A driverless factory cart has a sheet-steel shell that is lowered over its welded frame. This part stands on the frame's base plate and takes one of the screws that hold the shell's lower edge.

- Datum: the upper outer edge of the steel base plate, which is 4 mm thick.
- An M5 screw comes in level from outside, 16 mm above the datum. It must line up with a hole in the bumper rail outside the shell.
- The shell's inner face stands 2 mm outside the datum. A loose filler goes into that gap.
- The shell comes down from above and may be 2 mm off to the side; it must not catch.
- Load at the screw: 200 N inward when the cart pushes against a wall, 80 N upward when it is lifted by its shell.
- Indoor use.
- 1,600 a year.

Two things shape this tab: a thread that lines up, and a shell that must slide past it. It is laser-cut from 6 mm S235, which welds to the base plate and gives an M5 screw six millimetres of thread.

The plate is 30 wide and 28 tall, with its outer face flush with the base plate's edge. At the weld, 200 N acting 16 mm up gives 3.2 N m on 180 mm³, or 18 MPa, so strength doesn't set the thickness; the thread does.

The top of the outer face is ground back by 2 mm at 20 degrees, over the last 5.5 mm. That equals the shell's possible offset, so its lower edge is led outward instead of landing on the tab. The upper corners are rounded to 6 mm.

Welding moves the tab slightly, so the thread is cut afterwards through a template of the bumper rail.

The model, in CadQuery:

```python
"""Shell tab. The origin is the screw's axis at the outer face, y points up and z outward; the brief's datum lies at y = -16."""

import math
import cadquery as cq

CLEARANCE = 25  # from the floor to the base plate's underside
BUMPER_Z = 45
BASE_T = 4
BASE_TOP = CLEARANCE + BASE_T
TAB, TAB_T, TAB_LEAD, TAB_LEAD_ANGLE = (30, 28), 6, 2, 20
TAB_TOP = BASE_TOP + TAB[1] - BUMPER_Z

tab = (
    cq.Workplane("XY", origin=(0, TAB_TOP - TAB[1], -TAB_T))
    .box(*TAB, TAB_T, centered=(True, False, False))
    .edges("|Z and >Y")
    .fillet(6)
    .faces(">Z")
    .workplane(origin=(0, 0, 0))
    .hole(5)
)

# leads the shell on
lead = (
    cq.Workplane("YZ")
    .polyline([(TAB_TOP, -TAB_LEAD), (TAB_TOP, 0), (TAB_TOP - TAB_LEAD / math.tan(math.radians(TAB_LEAD_ANGLE)), 0)])
    .close()
    .extrude(TAB[0], both=True)
)

result = tab.cut(lead)
```
